Four of these carry the motors of a 210 mm racing quadcopter and are the most often broken part of its frame. Datum: craft centre, x outward along the arm.

- Inner end: clamped between two flat plates that reach to x = 25, by M3 screws at (11, 0) and (21.5, -1.9). The neighbouring arms begin at planes through the centre at +40° and -50° to x.
- Motor axis at x = 105: four M3 screws on a 16 mm circle, at 45° to the arm. The shaft end and its 7 mm clip stick 1.8 mm below the motor's face. The motor is 27.9 mm across.
- A soft guard has a 3.3 mm peg at x = 118.5.
- Three 1.7 mm leads lie along the top.
- 10 N of lift at the motor; about 46 g sits at the end. Hover is about 160 Hz, and resonance should lie below it.
- One pattern must fit all four corners, although left and right mirror each other. 8,000 a year plus spares.

Stiffness and a low price for each spare settle this part. It is routed from 4 mm 7075-T6 plate, which needs no tool of its own.

At 10 mm wide, with 80 mm from clamp to motor, it bends 10 x 80³ / (3 x 72,000 x 53.3) = 0.44 mm under 10 N. With 46 g at the end it rings at about 110 Hz, below hover.

A flat plate with plain through holes works either way up, so two arms are simply turned over to make the mirrored pair. The root is mitred on the two planes with 0.05 mm to each, so in a crash the arms bear on each other as well as on their screws. It widens to 11.5 mm around the screw holes.

The outer end swells round the motor screws and has an 8 mm hole for shaft and clip. Its point runs about 8 mm past the motor, so it meets an obstacle before the motor does.

The model, in CadQuery:

```python
"""Arm. Along x from the middle of the craft. The four mitred roots bear on each other; two of the arms lie upside down."""

import math
import cadquery as cq

WHEELBASE, ARM_ANGLE = 210, 50
ARM_REACH = WHEELBASE / 2
M3_CLEAR = 3.2
ARM_T = 4
STACK = 30.5  # standard flight-stack pattern
STACK_HOLES = [(i * STACK / 2, j * STACK / 2) for i, j in ((1, 1), (1, -1), (-1, -1), (-1, 1))]
ROOT_SCREW = 11  # inner arm screws
ARM_W, ROOT_W, ROOT_GAP = 10, 11.5, 0.05
ARM_TIP = [(25.5, 0, 3.3), (14, 6.2, 10), (7.5, 12.2, 4), (0, 10.2, 8), (-9.5, 12.2, 3.5), (-12.5, 7.2, 3), (-21, ARM_W / 2, 20)]  # about the motor's axis
MOTOR_CIRCLE = 16  # four M3, the standard 16 mm mount of the 22 mm motors
SHAFT_HOLE, TIP_HOLE_AT = 8, 13.5


def polar(radius, angle):
    return radius * math.cos(math.radians(angle)), radius * math.sin(math.radians(angle))


def turned(point, angle):
    (x, y), (c, s) = point, polar(1, angle)
    return x * c - y * s, x * s + y * c


def outline(corners):
    """The closed wire through anticlockwise corners (x, y, radius)."""
    spots, ends = [cq.Vector(x, y) for x, y, _ in corners], []
    for i, (spot, (_, _, radius)) in enumerate(zip(spots, corners)):
        come, go = (spot - spots[i - 1]).normalized(), (spots[(i + 1) % len(spots)] - spot).normalized()
        turn = math.atan2(come.cross(go).z, come.dot(go))
        out = cq.Vector(come.y + go.y, -come.x - go.x).normalized()
        reach = radius * abs(math.tan(turn / 2))
        middle = spot - out * (math.copysign(radius, turn) * (1 / math.cos(turn / 2) - 1))
        ends.append((spot - come * reach, middle, spot + go * reach))
    last = ends[-1][2]
    wire = cq.Workplane("XY").moveTo(last.x, last.y)
    for start, middle, end in ends:
        wire = wire.lineTo(start.x, start.y).threePointArc((middle.x, middle.y), (end.x, end.y))
    return wire.close()


MOTOR_SCREWS = [polar(MOTOR_CIRCLE / 2, 45 + 90 * k) for k in range(4)]

tip = [(ARM_REACH + x, y, r) for x, y, r in ARM_TIP]
left = tip + [(31, ARM_W / 2, 20), (26, ROOT_W / 2, 20)]
right = [(x, -y, r) for x, y, r in left[::-1] if y]
apex, slope = turned((ROOT_GAP, ROOT_GAP), -ARM_ANGLE)[0], math.tan(math.radians(ARM_ANGLE))
root = [(apex + ROOT_W / 2 * slope, ROOT_W / 2, 1), (apex, 0, 1.5), (apex + ROOT_W / 2 / slope, -ROOT_W / 2, 1)]

screws = [(ROOT_SCREW, 0), turned(STACK_HOLES[0], -ARM_ANGLE), (ARM_REACH + TIP_HOLE_AT, 0)]
screws += [(ARM_REACH + x, y) for x, y in MOTOR_SCREWS]

arm = (
    outline(left + root + right)
    .pushPoints(screws)
    .circle(M3_CLEAR / 2)
    .pushPoints([(ARM_REACH, 0)])
    .circle(SHAFT_HOLE / 2)
    .extrude(ARM_T / 2, both=True)
)

result = arm
```
